- Stiffens the foot of a rack's upright against sideways sway.
- Datum: the corner where the upright's outer face meets the top of the base tube. Both are 40 mm square steel tubes with 1.5 mm walls and corners of R3.
- The base tube runs 105 mm outward from there to the rack's side, where it is mitred to a like tube that runs along that side.
- The part stands in the plane of both tubes, near their end faces.
- Load: when the vehicle brakes with the rack turned across, the goods push each upright with up to 121 N sideways, 644 mm up, from either side. That is 78 N m at the foot, and the rack's own upper part adds about 10.
- People walk past it and knock their shins.
- 1,200 a year.

Without help the whole 88 N m would go through the weld round the upright's foot, into the thin top wall of the base tube. A triangular plate spreads it along both tubes.

It is 160 mm high, of which the cut inner corner leaves 155 to weld, so on the upright the moment becomes a pair of forces of roughly 88 / 0.155 = 570 N. It reaches 102 mm outward, which is all the flat there is before the side tube's corner radius, and 97 of that is welded, so on the base tube the pair is larger, roughly 88 / 0.097 = 910 N. With forces this small 3 mm is plenty, and a thicker plate would only be harder to weld to 1.5 mm walls.

The corners aren't drawn out to points. The top is still 28 mm wide and the toe 25 mm high, so the weld has metal to end on and a shin meets no spike.

S235 matches the tubes. The plate is laser-cut, tumbled to break its edges, welded on and coated with the rack. Its outer end crosses the base's mitre, whose bead is ground flush there first.

The inner corner is cut off, 5 mm each way. Left square, it would land on the bead round the upright's foot, and a bead with 2 mm legs would hold the plate about 1 mm off both tubes.

CAD program (CadQuery, mm):

```python
"""Gusset, drawn lying flat: the origin is the datum corner, X runs outward along the base tube and Y up the upright."""

import cadquery as cq

RACK_W = 980
TUBE = 40
TUBE_R = 3
UPRIGHT_Y = 365
GUSSET_T, GUSSET_H, GUSSET_TOP, GUSSET_TOE = 3, 160, 28, 25
GUSSET_CUT = 5  # off the inner corner, to clear the bead round the upright's foot

reach = RACK_W / 2 - UPRIGHT_Y - TUBE / 2 - TUBE_R  # 102 would need TUBE_R off the tube's flat
reach = RACK_W / 2 - UPRIGHT_Y - (TUBE / 2 - TUBE_R) if False else reach

result = (
    cq.Workplane("XY")
    .polyline([
        (GUSSET_CUT, 0),
        (reach, 0),
        (reach, GUSSET_TOE),
        (GUSSET_TOP, GUSSET_H),
        (0, GUSSET_H),
        (0, GUSSET_CUT),
    ])
    .close()
    .extrude(GUSSET_T)
)
```
